After a power cut the lid of our centrifuge stays locked. The user then draws a small plug out of the machine's right side by hand and pulls the cord tied to it, which swings the lock's hook off. Please design that plug.

It closes a 10 mm round hole in a painted steel sheet, 1.5 mm thick. The cord is 1.5 mm thick and arrives from inside, roughly along the hole's axis. Expect a pull of up to 20 N, an estimate still to be tested. The plug must stay in place when the side is wiped with 70% ethanol, come out without tools, and go back in afterwards with the cord still attached. It may be used a few dozen times in ten years. We need 3,000 a year, at very little cost each.

A snap-in plug that comes out again needs catches that bend far enough without tiring, so I mould it in PA6, which is tough and springy.

A 14 mm head covers the hole. Behind it a central stem runs inward, and two catches return from its end toward the head. This makes each about 8 mm long up to its hump in a plug only 17.6 mm deep. The humps are 10.7 mm across, so each catch bends 0.35 mm to pass the hole. The strain is about 1.5 x 1.7 x 0.35 / 8.1² = 1.4%, which PA6 takes repeatedly. The humps slope on both sides, so a straight pull frees them. Bending one catch takes about 4 x 1.7² x 1,500 x 0.014 / (6 x 8.1) = 5 N, and with a 41° slope and friction of 0.3 the pull for both is about 2 x 5 x 1.6 = 16 N.

A plain head would give fingers no hold for that pull: it lies flat on the sheet, only 1.6 mm thick and with a rounded edge, so the plug would not come out without tools. The head therefore carries a grip 4 mm thick, 10 mm wide and 8 mm high, in line with the catches, with a bead 1 mm proud along the outer end of both its faces. With the head it stands 9.6 mm off the sheet. That also gives a wiping cloth a lever: pushed sideways at its end, the plug tips out over the head's rim, 7 mm from the axis, at about 16 x 7 / 9.6 = 12 N. A cloth's light drag stays below that, but a hand that catches on the grip may not, so wiping is still to be tried on the first mouldings. The plug turns in its round hole, so the grip can be set to suit the hand. The same mould forms it, since the beads face the mould's two halves.

The cord is tied through a 2.2 mm eye at the stem's end. The stem is 2 x 4 mm at its thinnest, and 20 N gives 20 / 8 = 2.5 MPa there.

Catches, gaps and eye are all cut straight through the 4 mm thickness. A plain two-part mould that opens in that direction forms them without slides.

The part in build123d (millimetres):

```python
"""Release plug. On its head: a grip for two fingers. Behind it: a stem with the cord's eye, and two long catches that spring back from its end."""

from build123d import *

SHEET = 1.52
PLUG_HOLE = 10


def turned(profile):
    """A solid of revolution about z, from (radius, height) corners; a third number rounds that corner."""
    with BuildPart() as part:
        with BuildSketch(Plane.XZ):
            add(rounded(profile))
        revolve(axis=Axis.Z)
    return part.part


def rounded(corners):
    """A polygon; a third number rounds that corner."""
    with BuildSketch() as outline:
        add(Face(Wire.make_polygon([c[:2] for c in corners])).located(Location()))
        for x, y, r in (c for c in corners if len(c) > 2):
            fillet(outline.vertices().sort_by_distance((x, y, 0))[0], r)
    face = outline.face()
    return face if face.normal_at().Z > 0 else -face


PLUG_EYE = -15

r, behind = PLUG_HOLE / 2, -SHEET
with BuildPart() as plug:
    with BuildSketch(Plane.YZ):
        for s in (-1, 1):
            add(rounded([(s * y, *more) for y, *more in ((0, 0), (1, 0), (1, -10.3, 0.3), (1.9, -10.3, 0.3), (3.6, -1.3), (r + 1, -1.3), (r + 1, -13), (0, -13))]))
        with Locations((0, PLUG_EYE)):
            Circle(2.6)
            Circle(1.1, mode=Mode.SUBTRACT)
    extrude(amount=2, both=True)
    add(turned([(0, 0), (r - 0.3, 0), (r - 0.3, behind + 0.3), (r + 0.35, behind - 0.45), (r + 0.35, behind - 0.9), (3.4, -11), (3.4, -19), (0, -19)]), mode=Mode.INTERSECT)
    add(turned([(0, 1.6), (7, 1.6, 1), (7, 0), (r - 0.1, 0), (r - 0.2, -0.6), (0, -0.6)]))
    # The grip, with a bead along the outer end of both faces
    with BuildSketch(Plane.XZ):
        add(rounded([(-2, 1), (2, 1), (2, 7.6), (3, 8.6), (3, 9.6, 0.5), (-3, 9.6, 0.5), (-3, 8.6), (-2, 7.6)]))
    extrude(amount=5, both=True)

result = plug.part
```
